- The door's half of a concealed cabinet hinge. Datum: the pin's axis is x = y = 0, and z = 0 is the hinge's mid-height.
- It sits in the corner of the door pan: the sheet's back is at y = -8.5 mm, the rim's inner face at x = 5.5, with a 1.5 mm inside radius between them. The rim ends at y = 6.
- The cabinet's half is a knuckle 9 mm in diameter and 16 high, bored 5. It needs 1.5 mm of play in height.
- With the door shut, the knuckle's 4 mm arm leaves toward -x. As the door opens 110°, the arm sweeps past +y to 20° beyond it.
- A 4.8 mm pin joins the halves.
- The door's gasket begins at x = -9.75.
- Loads: the 10 kg door may rest on one hinge (98 N). About 200 N acts across the lowest hinge when the door is pushed against its stay.
- Indoor plant room, outside the seal. 1,800 a year.

Two eyes must hold the pin above and below the knuckle, and everything between them must stay open for the arm's 110° sweep.

- **Process:** the piece is only 36 × 13 × 10 mm, with a slot and rounded eyes. Investment casting gives that shape directly, and only the two eyes are then drilled and reamed in line to 5 mm. In 304 stainless, the eyes don't rust where the pin rubs off the paint.
- **Slot:** it is 17.5 mm high for the 16 mm knuckle and its play. It leaves a web 3.5 mm thick against the door, 0.5 mm clear of the knuckle.
- **Eyes:** each is 9.25 mm high with at least 2 mm round the bore. Half of 200 N on two such walls gives 100 / (2 × 2 × 9.25) = 2.7 MPa. The upper eye rests on the knuckle and carries the door's weight.
- **Seat:** two flat faces fit the sheet and the rim, and a 1.5 mm chamfer clears the bend between them. The back stops 1.5 mm short of the rim's edge.

CAD program (OpenSCAD, mm):

```openscad
// Hinge fork. The door's half of a hinge, welded into the corner of its rim.

$fn = 96;

SHEET = 1.5;  // body and door; also their inside bend radius
DOOR_W = 596;
HINGE_X = 291;
HINGE_Y = 10;
HINGE_PIN_D = 5;
KNUCKLE_D = 9;
HINGE_H = 36;
LEAF_H = 16;
HINGE_PLAY = 1.5;

rim = DOOR_W / 2 - SHEET - HINGE_X;
face = SHEET - HINGE_Y;
r = KNUCKLE_D / 2;
eps = 0.01;

module section() {
    hull() {
        polygon([[-r, 0], [-r, face], [rim - SHEET, face], [rim, face + SHEET], [rim, 0]]);
        circle(r);
        translate([rim - r, 0]) circle(r);
    }
}

module fork() {
    difference() {
        linear_extrude(HINGE_H, center = true) section();
        cylinder(d = HINGE_PIN_D, h = HINGE_H + 2 * eps, center = true);
        cube([2 * KNUCKLE_D, KNUCKLE_D + 1, LEAF_H + HINGE_PLAY], center = true);
    }
}

fork();
```
